This cover bridges from a tracked robot's body out over the inner half of its right track, to shield the track's top run from falling debris and turn thrown mud downward. With x to the right and y forward from the robot's middle and z up from the ground, it rests on a body rail at z 558, flat from y -100 to 230, with M6 nuts at x 199 and y -75, 65 and 205; outside the rail the body's skirt leans inward by 8° from x 240 at z 365, and a pipe grommet 28 across stands on the rail at x 174, y -52. The track spans x 250 to 400 and tops out at z 403 between y -208 and 36, falling away beyond, and the cover must come off without disturbing it; it sees heat, water and knocks, and 100 are needed a year.

Only three screws on the rail hold it, so it has to be a stiff shell that hangs outward from there. I fold it from one laser-cut blank of 2 mm S235: a flat top, sloped faces to front and rear that each turn down again, and a flank leaning out by 14° with a lower face below it. Six bends make the form, and the four open seams are welded and dressed before painting. A pressed cover would need a tool that 100 a year do not pay for.

The top starts at x 190, 2 mm clear of the grommet, and reaches x 314. Where the front and rear faces drop past the rail, their inner edges follow the skirt's lean with a gap of 0.5 at the outer surface. Under the sloped faces the square-cut edge narrows it to about 0.2; if the cover touches there, the play in its screw holes lets it move out by 0.5. The hem runs between z 425 and 478 and stays about 30 mm above the track's highest run. Three 7 mm holes take the M6 screws from above, so the cover lifts straight off.

The model, in CadQuery:

```python
"""Right shoulder cover."""

import cadquery as cq
from math import acos, degrees, pi, radians, tan

SHOULDER_T = 2
SEAM_GAP = 0.15
SKIRT_X = 240
SKIRT_Z = 365
SKIRT_LEAN = 8
RIDGE_Z = 558
RIDGE_REAR = -100
RIDGE_FRONT = 230
SHOULDER_Z, FLANK_X, FLANK_LEAN = RIDGE_Z + SHOULDER_T, 314, 14
SHOULDER_REAR, SHOULDER_FRONT, SHOULDER_KEEL = (-330, 508, 478), (360, 470, 425), (-170, 440)  # y, crease, hem
SHOULDER_X, SHOULDER_SCREWS = 190, [(199, y) for y in (-75, 65, 205)]


def polygon_face(points):
    return cq.Face.makeFromWires(cq.Wire.makePolygon(points, close=True))


def folded(faces, bends, t, inside, seams=(), radius=None):
    """Sheet metal from its convex outer faces. bends and seams are pairs of faces, each bend from a face that is already joined;
    the metal lies on the side of the first face where the point inside is."""
    radius, faces = radius or t, [[cq.Vector(*p) for p in face] for face in faces]
    middles = [sum(face, cq.Vector(0, 0, 0)) * (1 / len(face)) for face in faces]
    inward = [(face[1] - face[0]).cross(face[2] - face[1]).normalized() for face in faces]
    first = bends[0][0]
    if inward[first].dot(cq.Vector(*inside) - middles[first]) < 0:
        inward[first] = inward[first] * -1

    def crease(i, j):
        at = next(p for a, b in ((i, j), (j, i)) for p in faces[a] if abs(inward[b].dot(p - middles[b])) < 1e-4)
        along = inward[i].cross(inward[j]).normalized()
        away = [((middles[k] - at) - along * along.dot(middles[k] - at)).normalized() for k in (i, j)]
        return at, along, away, pi - acos(away[0].dot(away[1]))

    def trim(k, at, away, back):
        old, left = flats[k], lambda p: away.dot(p - at) - back
        flats[k] = []
        for p, q in zip(old, old[1:] + old[:1]):
            if left(p) >= 0:
                flats[k].append(p)
            if left(p) * left(q) < 0:
                flats[k].append(p + (q - p) * (left(p) / (left(p) - left(q))))

    flats, solids = [list(face) for face in faces], []
    for pair in [*bends, *seams]:
        at, along, away, angle = crease(*pair)
        if pair in bends and inward[pair[0]].dot(away[1]) * inward[pair[1]].dot(away[0]) < 0:
            inward[pair[1]] = inward[pair[1]] * -1
        for k, way in zip(pair, away):
            trim(k, at, way, (radius + t) * tan(angle / 2) if pair in bends else t * tan(angle / 2) + 2 * SEAM_GAP)
    ends = {}
    for pair in bends:
        at, along, away, angle = crease(*pair)
        back = (radius + t) * tan(angle / 2)
        spans = [[along.dot(p - at) for p in flats[k] if abs(way.dot(p - at) - back) < 1e-4] for k, way in zip(pair, away)]
        ends[pair] = [at + away[0] * back + along * s for s in (max(map(min, spans)), min(map(max, spans)))]
    for pair in bends:
        (_, along, away, angle), normal = crease(*pair), inward[pair[0]]

        def relief(p):
            return t * any((p - q).Length < 5 * t for other in bends if other != pair for q in ends[other])

        a, b = (p + along * (s * relief(p)) for p, s in zip(ends[pair], (1, -1)))
        toward = normal if normal.dot(away[1]) > 0 else normal * -1
        section = polygon_face([a, b, b + normal * t, a + normal * t])
        centre = a + toward * (radius + t)
        solids.append(cq.Solid.revolve(section, degrees(angle), centre, centre + toward.cross(away[0])))
    solids += [cq.Solid.extrudeLinear(polygon_face(flat), normal * t) for flat, normal in zip(flats, inward)]
    return cq.Workplane(obj=solids[0].fuse(*solids[1:], tol=1e-4).clean())


def skirt_x(z):
    return SKIRT_X - (z - SKIRT_Z) * tan(radians(SKIRT_LEAN))


def flank_x(z):
    return FLANK_X + (SHOULDER_Z - z) * tan(radians(FLANK_LEAN))


(rear, rear_z, rear_hem), (front, front_z, front_hem) = SHOULDER_REAR, SHOULDER_FRONT


def out(y, z):
    return flank_x(z), y, z


def inner(y, z):
    return skirt_x(z) + 0.5, y, z


def low(y, z):
    return flank_x(rear_z) + (flank_x(front_z) - flank_x(rear_z)) * (y - rear) / (front - rear), y, z


a, b, c, d = (rear, rear_z), (RIDGE_REAR, SHOULDER_Z), (RIDGE_FRONT, SHOULDER_Z), (front, front_z)
faces = [
    [(SHOULDER_X, *b), out(*b), out(*c), (SHOULDER_X, *c)],
    [inner(*b), out(*b), out(*a), inner(*a)],
    [inner(*a), out(*a), low(rear, rear_hem), inner(rear, rear_hem)],
    [inner(*c), out(*c), out(*d), inner(*d)],
    [inner(*d), out(*d), low(front, front_hem), inner(front, front_hem)],
    [out(*a), out(*b), out(*c), out(*d)],
    [out(*a), out(*d), low(front, front_hem), low(*SHOULDER_KEEL), low(rear, rear_hem)],
]
cover = folded(
    faces,
    [(0, 1), (1, 2), (0, 3), (3, 4), (0, 5), (5, 6)],
    SHOULDER_T,
    (0, 0, 0),
    seams=[(1, 5), (3, 5), (2, 6), (4, 6)],
)
screws = (
    cq.Workplane("XY", origin=(0, 0, RIDGE_Z))
    .pushPoints(SHOULDER_SCREWS)
    .circle(7 / 2)
    .extrude(SHOULDER_T)
)

result = cover.cut(screws)
```
